Four status lamps sit behind a 1 mm steel wall, deep in the front of a power module, and their light has to be brought forward to where staff in the aisle can tell them apart. Seen from behind, the wall has 3.5 mm lamp holes one above the other, at heights 0, 5.5, 11 and 16.5 mm from the lowest, and two 2.0 mm fixing holes, 6.6 mm to the right of that row at heights 1 and 15.5. The module's front face is 28.2 mm ahead of the wall; on the way there, from 3.8 mm ahead of the wall, a sheet edge passes 2.3 mm to the left of the lamps' axes, and from 8.4 mm ahead, a steel pin 3.5 mm to the right. Electrical equipment rules call for a flame-retardant material, and 50,000 are needed a year.

Four separate rods would be four pieces to align, so they grow from one plate, 2.5 mm thick, that lies against the wall. Clear flame-retardant polycarbonate, injection moulded, suits both the light and the rule.

The rods are 3.6 mm across at the root, which covers the 3.5 mm lamp holes and leaves 0.5 mm to the sheet edge. They end 23 mm ahead of the wall, 5.2 mm behind the module's front, where they are not knocked. One degree of draft on the rods and two on the plate's edge let the part leave the mould, and 0.7 mm fillets round the rods' roots.

Two pegs of 1.8 mm pass through the 2.0 mm holes. Their ends are formed by heat into heads 3 mm across behind the wall, so no screws or glue are needed. The mould parts at the plate's underside, with the gate at the plate's edge, away from the rods' ends.

The model, in CadQuery:

```python
"""Light pipe. Four rods on a plate, whose underside is z = 0; two pegs are heat-staked behind the lamp wall.

Seen from the front, x runs to the right and y up; the lowest lamp's axis is at x = 3.6, y = 11.
"""

import cadquery as cq

T = 1
LAMP_X = 3.6
LAMP_Y = (11, 16.5, 22, 27.5)
PEG_X = -3
PEG_Y = (12, 26.5)
PEG_D = 2
PIPE_T, PIPE_L, PIPE_D = 2.5, 23, 3.6  # the rods end 5.2 behind the module's front
PEG_PLAY, STAKE_D, STAKE_H = 0.2, 3, 0.8


def panel(u, v, radius):
    """A rectangle between two pairs of coordinates."""
    return (
        cq.Sketch()
        .push([(sum(u) / 2, sum(v) / 2)])
        .rect(u[1] - u[0], v[1] - v[0])
        .reset()
        .vertices()
        .fillet(radius)
        .reset()
    )


staked = True

peg = PEG_D - PEG_PLAY
head, height = (STAKE_D, STAKE_H) if staked else (peg, STAKE_H * (STAKE_D / peg) ** 2)
plate = (
    cq.Workplane("XY")
    .placeSketch(panel((PEG_X - 2.5, LAMP_X + 3), (LAMP_Y[0] - 3, LAMP_Y[-1] + 3), 2))
    .extrude(PIPE_T, taper=2)
)
rods = (
    cq.Workplane("XY", origin=(0, 0, PIPE_T))
    .pushPoints([(LAMP_X, y) for y in LAMP_Y])
    .circle(PIPE_D / 2)
    .extrude(PIPE_L - PIPE_T, taper=1)
)
# the feet of the rods
feet = cq.selectors.BoxSelector(
    (LAMP_X - 1, LAMP_Y[0] - 1, PIPE_T - 0.1),
    (LAMP_X + 1, LAMP_Y[-1] + 1, PIPE_T + 0.1),
)
pipe = plate.union(rods).edges(feet).fillet(0.7)

pegs = (
    cq.Workplane("XY")
    .pushPoints([(PEG_X, y) for y in PEG_Y])
    .circle(peg / 2)
    .extrude(-T)
)
heads = (
    cq.Workplane("XY", origin=(0, 0, -T))
    .pushPoints([(PEG_X, y) for y in PEG_Y])
    .circle(head / 2)
    .extrude(-height)
)

result = pipe.union(pegs).union(heads)
```
